A drone's spray pump, flow meter and hose manifold hang under the frame on one bracket.

Datum: the underside of the frame plate on the centreline, between the rear pair of fixing screws; y forward, x to the right.

- Frame screws: M4 at x ±68.5, y 0 and 30.
- Pump: 388 g, feet up against a level face 94 mm down; M4 at x ±31, y 52 and 98. It runs at up to 3,000 rpm and must not set the bracket swaying.
- Manifold: on top of that level; M4 at x ±46, y 66.
- Flow meter: upright, to the right of the sump; M3 at y -5 and 35, 66 mm down.
- The tank's sump, 112 mm wide, hangs on the centreline from y 25 rearward. It is full width down to 56 mm and ends 78 mm down.
- Flight with an empty tank loads it with up to 4.2 g. Chemicals leak here.

1,000 a year.

The sump leaves only the sides and the space below it, so the bracket is a U that straddles it, with a tongue running forward to the pump. One laser-cut blank with four bends does that. I choose 5052-H32, because it bends to a 3 mm inside radius without cracking.

The U is 122 mm wide outside, which leaves over 2 mm to the sump on each side. It is 52 mm long at the frame, and the tongue reaches y = 107, past the last pump screw.

Weight is no problem, since the pump at 4.2 g pulls with 16 N. Swaying is. The pump shakes at 50 Hz, so I take 2.5 mm sheet and expect about 65 Hz, still to be tested. A 44 x 84 mm window lightens the floor between the pump's screws.

The flange holes come within 2.3 mm of the bends and would stretch oval, so they are drilled after bending. The finished bracket is anodised.

The part in CadQuery (millimetres):

```python
"""Pump cradle, drawn where it sits in the drone: the brief's datum is at (0, -80, 340), forward is -y, right is -x and up is +z."""

import cadquery as cq

FRAME_Z = 365
PLATE_T, FRAME_GAP = 2, 46
LOWER_TOP = FRAME_Z - FRAME_GAP / 2
LOWER_Z = LOWER_TOP - PLATE_T
RAIL_X = 64.5
RAIL_W = 8
RAIL_SCREW_X, RAIL_SCREW_YS = RAIL_X + RAIL_W / 2, (-110, -80, -52, 8, 84, 160)
CLEAR = {3: 3.4, 4: 4.5, 5: 5.5, 6: 6.6, 8: 8.5, 12: 12.5}
CRADLE_Z, CRADLE_HALF, CRADLE_FLANGE, CRADLE_FRONT, CRADLE_REAR, CRADLE_TONGUE, CRADLE_BEND = 246, 61, 77, -121, -69, -187, 3
CRADLE_T = 2.5
CRADLE_WINDOW_Y, CRADLE_WINDOW = -135, (44, 84, 8)  # width, length and corner of the window that lightens its floor
PUMP_PORT_Y = -95
PUMP_SCREWS = [(x, y) for x in (-31, 31) for y in (-132, -178)]
METER_Z = 274
METER_SCREW = 20
MANIFOLD_SCREWS = [(-46, -146), (46, -146)]


def left_and_right(*places):
    return [(side * x, y) for x, y in places for side in (1, -1)]


RAIL_SCREWS = left_and_right(*[(RAIL_SCREW_X, y) for y in RAIL_SCREW_YS])
CRADLE_SCREWS = RAIL_SCREWS[:4]
CRADLE_TONGUE_HALF = CRADLE_HALF - CRADLE_T - CRADLE_BEND - 3

inside = CRADLE_HALF - CRADLE_T


def at_bend(edge):
    return abs(edge.Center().x) < CRADLE_FLANGE - 1


# bent channel with its two flanges
cradle = (
    cq.Workplane("XZ", origin=(0, CRADLE_FRONT, 0))
    .polyline([
        (-CRADLE_FLANGE, LOWER_Z),
        (-inside, LOWER_Z),
        (-inside, CRADLE_Z + CRADLE_T),
        (inside, CRADLE_Z + CRADLE_T),
        (inside, LOWER_Z),
        (CRADLE_FLANGE, LOWER_Z),
        (CRADLE_FLANGE, LOWER_Z - CRADLE_T),
        (CRADLE_HALF, LOWER_Z - CRADLE_T),
        (CRADLE_HALF, CRADLE_Z),
        (-CRADLE_HALF, CRADLE_Z),
        (-CRADLE_HALF, LOWER_Z - CRADLE_T),
        (-CRADLE_FLANGE, LOWER_Z - CRADLE_T),
    ])
    .close()
    .extrude(CRADLE_FRONT - CRADLE_REAR)
    .edges("|Y exc (>Z or <Z)").filter(at_bend).fillet(CRADLE_BEND)
    .edges("|Y and (>Z or <Z)").filter(at_bend).fillet(CRADLE_BEND + CRADLE_T)
)

tongue = (
    cq.Workplane("XY", origin=(0, (CRADLE_FRONT + CRADLE_TONGUE) / 2, CRADLE_Z))
    .rect(2 * CRADLE_TONGUE_HALF, CRADLE_FRONT - CRADLE_TONGUE)
    .extrude(CRADLE_T)
    .edges("|Z and <Y").fillet(8)
)

width, length, corner = CRADLE_WINDOW
window = (
    cq.Workplane("XY", origin=(0, CRADLE_WINDOW_Y, CRADLE_Z))
    .rect(width, length)
    .extrude(CRADLE_T)
    .edges("|Z").fillet(corner)
)

screws = (
    cq.Workplane("XY", origin=(0, 0, CRADLE_Z))
    .pushPoints(PUMP_SCREWS + MANIFOLD_SCREWS + CRADLE_SCREWS)
    .circle(CLEAR[4] / 2)
    .extrude(LOWER_Z - CRADLE_Z)
)

meter_screws = (
    cq.Workplane("YZ", origin=(-CRADLE_HALF, PUMP_PORT_Y, METER_Z))
    .pushPoints([(-METER_SCREW, 0), (METER_SCREW, 0)])
    .circle(CLEAR[3] / 2)
    .extrude(CRADLE_T)
)

result = cradle.union(tongue).cut(window).cut(screws).cut(meter_screws)
```
